- Carries one of the four vee rollers on which a welding boom travels, and must let a fitter bring that roller to bear on its rail.
- Datum: the roller's middle plane.
- Roller: two 6206 bearings, 30 mm bore, with their outer faces 30 mm to either side. A washer will hold them from the front.
- Seat: a 40 mm bore in the carriage, from 50 to 95 mm behind the datum, open at the back. Its axis lies 1.5 mm beside the roller's, along the boom. The rail lies above or below.
- For setting, a fitter can reach in between roller and seat, and behind the carriage.
- Load: about 5 kN across the axle at full reach, and a jolt if the fall arrest catches the carriage.
- Flux dust; 120 a year.

An eccentric axle sets the roller without slots or shims. The journal stands 1.5 mm off the spigot, so turning the axle moves the roller up to 1.5 mm toward or away from the rail.

- **Journal:** 30 mm, ground for the bearings. It ends 0.5 mm inside the front bearing's face, so the washer clamps the bearings and not the axle.
- **Shoulder:** 38 mm across and 2 mm long. It touches only the bearing's inner ring and keeps the collar off the outer one.
- **Collar:** 50 mm with flats of 41 mm, 18 mm thick, which gives a spanner full hold.
- **Spigot:** 39.96 mm and 44 mm long, 1 mm less than the seat, so that the rear washer pulls the collar tight.
- **Ends:** an M12 thread in each.

At the journal's root, 5000 N x 30 mm / 2650 mm³ = 57 N/mm². 42CrMo4 keeps a large reserve for the jolt. The axle is turned from bar, the spigot in jaws bored off centre.

CAD program (OpenSCAD, mm):

```openscad
// Boom roller axle.

$fn = 96;

BOOM_Y = -215;
PLATE_T = 20;
PLATE_BACK = -120;
PLATE_FRONT = PLATE_BACK - PLATE_T;
ROLLER_W = 60;
SPIGOT = 40;
ECCENTRIC = 1.5;
COLLAR_D = 50;
COLLAR_T = 20;
COLLAR_FLATS = 41;
COLLAR_AT = ROLLER_W / 2 + COLLAR_T;
BOOM_BOSS_L = PLATE_FRONT - BOOM_Y - COLLAR_AT;

journal = 30;  // bore of a 6206 bearing
half = ROLLER_W / 2;
foot = 1 - COLLAR_AT - BOOM_BOSS_L - PLATE_T;
bore = 12;
eps = 0.01;

module collar() {
    translate([0, 0, -COLLAR_AT])
        linear_extrude(COLLAR_AT - half - 2)
            intersection() {
                circle(d = COLLAR_D);
                square([COLLAR_D + 2 * eps, COLLAR_FLATS], center = true);
            }
}

// Shoulder and bearing journal, as (radius, height)
module journal_end() {
    rotate_extrude()
        polygon([
            [0, -half - 2 - eps],
            [19, -half - 2 - eps],
            [19, -half],
            [journal / 2, -half],
            [journal / 2, half - 1.5],
            [journal / 2 - 1, half - 0.5],
            [0, half - 0.5]
        ]);
}

module spigot() {
    r = (SPIGOT - 0.04) / 2;
    translate([ECCENTRIC, 0, 0])
        rotate_extrude()
            polygon([
                [0, foot],
                [r - 1, foot],
                [r, foot + 1],
                [r, -COLLAR_AT + eps],
                [0, -COLLAR_AT + eps]
            ]);
}

difference() {
    union() {
        collar();
        journal_end();
        spigot();
    }
    translate([0, 0, half - 28])
        cylinder(d = bore, h = 28);
    translate([ECCENTRIC, 0, foot - eps])
        cylinder(d = bore, h = 30 + eps);
}
```
